A toy robot's dark visor needs a frame that holds it in the head and finishes the edge of the face. Measured from the head's middle line and the height of its ears, the face is an eight-cornered recess with its right-hand corners at (21.6, 16.1), (30.1, 9.1), (30.1, -11.1) and (17, -22.1) mm; the visor's rim covers the floor and leaves 3.1 mm of depth. The visor's raised window, 54.4 mm wide and reaching from 10.6 above to 15.1 below, must stay free. On the middle line, 13.6 above and 19.6 below, round pockets 4.7 mm wide go 3.8 mm deeper than the rim's face and end in a 1.6 mm floor with a 2.5 mm hole, open to the inside of the head. Fingers may pull at it with 90 N, no fixing may show, and 60,000 are needed a year.

The frame has to clamp the visor without a visible fixing, so it is drawn in from behind. Two 4.4 mm bosses reach 3.6 mm back into the pockets and take 2.2 x 6 tapping screws through the head's floor. They end 0.2 mm short of the pockets' floors: at 3.8 mm they would meet them just as the frame meets the rim, and a boss moulded a shade too long would leave the visor loose. Each screw goes 4.2 mm into its boss, just under two diameters, 2.4 of that with full thread; even 90 N on one of them, over π x 2.2 x 2.4 = 16.6 mm², is only 5.4 MPa.

The frame itself does not bear that pull at its sides, 29 mm from the middle line. Where it narrows, 12.6 mm from that line, 90 x 16.4 = 1,480 N mm meet a section modulus of 17.6 mm³, above and below the window together: 84 MPa at best, about twice what ABS bears. So it is also glued into the recess, with a bead of two-part acrylic adhesive 2 mm high in the gap all round. Even 15 mm of that bead takes 90 N at 3 MPa, about half of what such a bond holds on ABS, and it stays 1 mm below the face. The adhesive is laid in the recess before the frame goes in, and the screws hold the frame while it sets. It also touches the visor's rim, so its grade must be one that does not craze polycarbonate, and neither frame nor visor comes out again.

It is an injection moulding in silver-grey ABS. The sides are 1.5 mm wide at the back, which bears on the visor's rim and leaves 1 mm beside the window. Above and below the window the frame widens to about 4.4 mm to carry the bosses.

It is 3.9 mm high and so stands 0.8 mm proud of the face. The outside narrows towards the front by 2 degrees and the opening widens by 4, so both leave the mould freely. A gap of 0.4 mm all round leaves room for the adhesive and for the gate's scar on the hidden edge.

CAD program (build123d, mm):

```python
"""Bezel."""

import math
from functools import cache
from typing import NamedTuple
from build123d import *

PIN_DRAFT = 0.7


class Screw(NamedTuple):
    """A pan-head tapping screw, its holes and the well for its head. It engages about two diameters."""
    d: float
    long: float
    pilot: float
    clear: float
    well: float


SHORT = Screw(2.2, 6, 1.75, 2.5, 4.7)


class Moulding(NamedTuple):
    """A moulded piece by the steel that forms it."""
    skin: Part  # the cavity's side
    room: Part = None  # what the core takes out of it
    sunk: tuple = ()  # wells that pins of the cavity take out
    drawn: tuple = ()  # (what a slide takes out, the way it draws)


BEZEL = [(21.6, 16), (30, 9), (30, -11), (17, -22)]
VISOR_OPENING = [(10, 11.3), (12.6, 14.1), (20.8, 14.1), (28.2, 8.1), (28.2, -10), (18.5, -16), (11.5, -16), (9.8, -17.2)]
FACE_FLOOR = 27
VISOR_T = 1.4
BEZEL_TOP = 32.3
BEZEL_BOSSES, BEZEL_BOSS_D, BEZEL_FOOT = [(0, 13.6), (0, -19.6)], 4.4, 24.6


def tan(degrees):
    return math.tan(math.radians(degrees))


def both(half):
    """An outline from its right half."""
    return [*half, *((-x, y) for x, y in reversed(half) if x)]


def grown(points, by):
    """An outline moved outward."""
    after = [*points[1:], points[0]]
    turn = math.copysign(1, sum(a[0] * b[1] - a[1] * b[0] for a, b in zip(points, after)))
    outs = [Vector(b[1] - a[1], a[0] - b[0]).normalized() * turn for a, b in zip(points, after)]
    return [tuple(Vector(p) + (m + n) * (by / (1 + m.dot(n))))[:2] for p, m, n in zip(points, [outs[-1], *outs], outs)]


def faceted(rings):
    sides = ([low[k - 1], low[k], high[k], high[k - 1]] for low, high in zip(rings, rings[1:]) for k in range(len(low)))
    return Solid(Shell([Face(Wire.make_polygon(f)) for f in (rings[0], rings[-1], *sides)])).fix()


def block(points, z0, z1, draft=PIN_DRAFT):
    """An outline at z0 extruded to z1, narrowing by the draft."""
    return faceted([[Vector(*p, z0) for p in points], [Vector(*p, z1) for p in grown(points, -abs(z1 - z0) * tan(draft))]])


def post(at, d, z0, z1, draft=PIN_DRAFT):
    """A round post, d across at z0, narrowing toward z1 by the draft."""
    foot, high = Plane((*at[:2], z0), (1, 0, 0), (0, 0, z1 - z0)), abs(z1 - z0)
    return Solid.make_cone(d / 2, d / 2 - high * tan(draft), high, foot) if draft else Solid.make_cylinder(d / 2, high, foot)


@cache
def moulded(tool):
    with BuildPart() as piece:
        add(tool.skin)
        for hollow in ([tool.room] if tool.room else [], list(tool.sunk), [shape for shape, way in tool.drawn]):
            if hollow:
                add(hollow, mode=Mode.SUBTRACT)
    return piece.part


@cache
def bezel_tool():
    """From its back, which lies on the visor's rim."""
    high, foot = BEZEL_TOP - FACE_FLOOR - VISOR_T, BEZEL_FOOT + 0.2 - FACE_FLOOR - VISOR_T  # the bosses end short of their pockets' floors, so that the frame clamps the visor
    with BuildPart() as bezel:
        add(block(grown(both(BEZEL), -0.28), 0, high, 2))  # room round it for the adhesive and the scar of the gate
        add(block(both(VISOR_OPENING), 0, high + 1, -4), mode=Mode.SUBTRACT)
        add([post(at, BEZEL_BOSS_D, 0, foot, 0.7) for at in BEZEL_BOSSES])
    return Moulding(bezel.part, Part([post(at, SHORT.pilot, foot - 1, foot + 5.2, 0.6) for at in BEZEL_BOSSES]))


result = moulded(bezel_tool())
```
